- Spaces one row of seven 3 mm balls in a miniature linear guide, at 4.2 mm pitch.
- Datum: the middle ball's centre; z is up.
- It runs in the gap between a rail face, 0.7 mm to one side of the datum, and a carriage wall, 0.8 mm to the other. The rail's foot lies below at z -2.35, the carriage roof above at z 1.75.
- The foot has a notch 9.8 mm long, 1.4 mm wide and open down to z -3.3. The cage moves 5 mm along the rail and must use this notch to correct creep.
- At full stroke an end plate stands 15.6 mm from the datum.
- Balls must stay in when the loaded cage is handled alone.
- In use it carries only its own friction, in grease; during repair it also stops the carriage from being pushed off by hand.
- The mould opens in one line, without side slides.
- Two per slide, 4,000 a year.

Holding a ball on every side normally means an undercut, and the mould allows none. So the lips are staggered. In its upper half each 3.1 mm pocket closes toward one face, in its lower half toward the other. Each mould half forms one half of every pocket, and they meet on a 5° slope.

The pocket narrows to 2.86 mm at these lips and at its open top, so a 3 mm ball snaps in and stays. Acetal has the spring for that, and slides well on steel.

The strip is 1.2 mm thick in a 1.5 mm gap, and 29.6 mm long, which keeps it 0.8 mm from the end plate. It reaches from z -2.2 to 0.6, with 1.1 mm between pockets and 0.65 mm below them.

A tab 3 mm long hangs down to z -3.1. In the 9.8 mm notch it has its 5 mm of travel and 0.9 mm spare at each end; beyond that the rail pushes the cage back.

CAD program (build123d, mm):

```python
"""Ball cage. A comb whose pockets keep the balls on every side; their lips are staggered, so none is undercut. Origin in the middle, on the line of the balls."""

from build123d import *

BALL_PITCH = 4.2
BALLS = 7
CAGE_L, CAGE_T, CAGE_BOTTOM, CAGE_TOP, CAGE_R = 29.6, 1.2, -2.2, 0.6, 0.15
POCKET_D = 3.1  # it closes to 2.86 at a lip on each face and at the top, where the ball snaps in
SHUT_OFF = 5  # degrees; the slope between a pocket's upper and lower lip, on which the mould's halves meet
TAB_L = 3
TAB_BOTTOM = -3.1


def half_pocket():
    """The upper half of a ball's pocket: straight toward the near face, spherical toward the far one."""
    radius = POCKET_D / 2
    with BuildPart() as pocket:
        with BuildSketch(Plane.YZ):
            with BuildLine():
                shank = Polyline((radius, 0), (-CAGE_T, 0), (-CAGE_T, -radius), (0, -radius))
                RadiusArc(shank @ 0, shank @ 1, radius)
            make_face()
        revolve(axis=Axis.Y)
        split(bisect_by=Plane.XY.rotated((SHUT_OFF, 0, 0)))
    return pocket.part


pocket = half_pocket()
with BuildPart() as cage:
    with BuildSketch(Plane.XZ) as comb:
        with Locations((0, CAGE_BOTTOM)):
            Rectangle(CAGE_L, CAGE_TOP - CAGE_BOTTOM, align=(Align.CENTER, Align.MIN))
        Rectangle(TAB_L, -TAB_BOTTOM, align=(Align.CENTER, Align.MAX))
        fillet(comb.vertices().filter_by_position(Axis.Y, TAB_BOTTOM - 1, 0), CAGE_R)
    extrude(amount=CAGE_T / 2, both=True)
    with GridLocations(BALL_PITCH, 0, BALLS, 1):
        for turn in (0, 180):
            add(pocket, rotation=(turn, 0, 0), mode=Mode.SUBTRACT)

result = cage.part
```
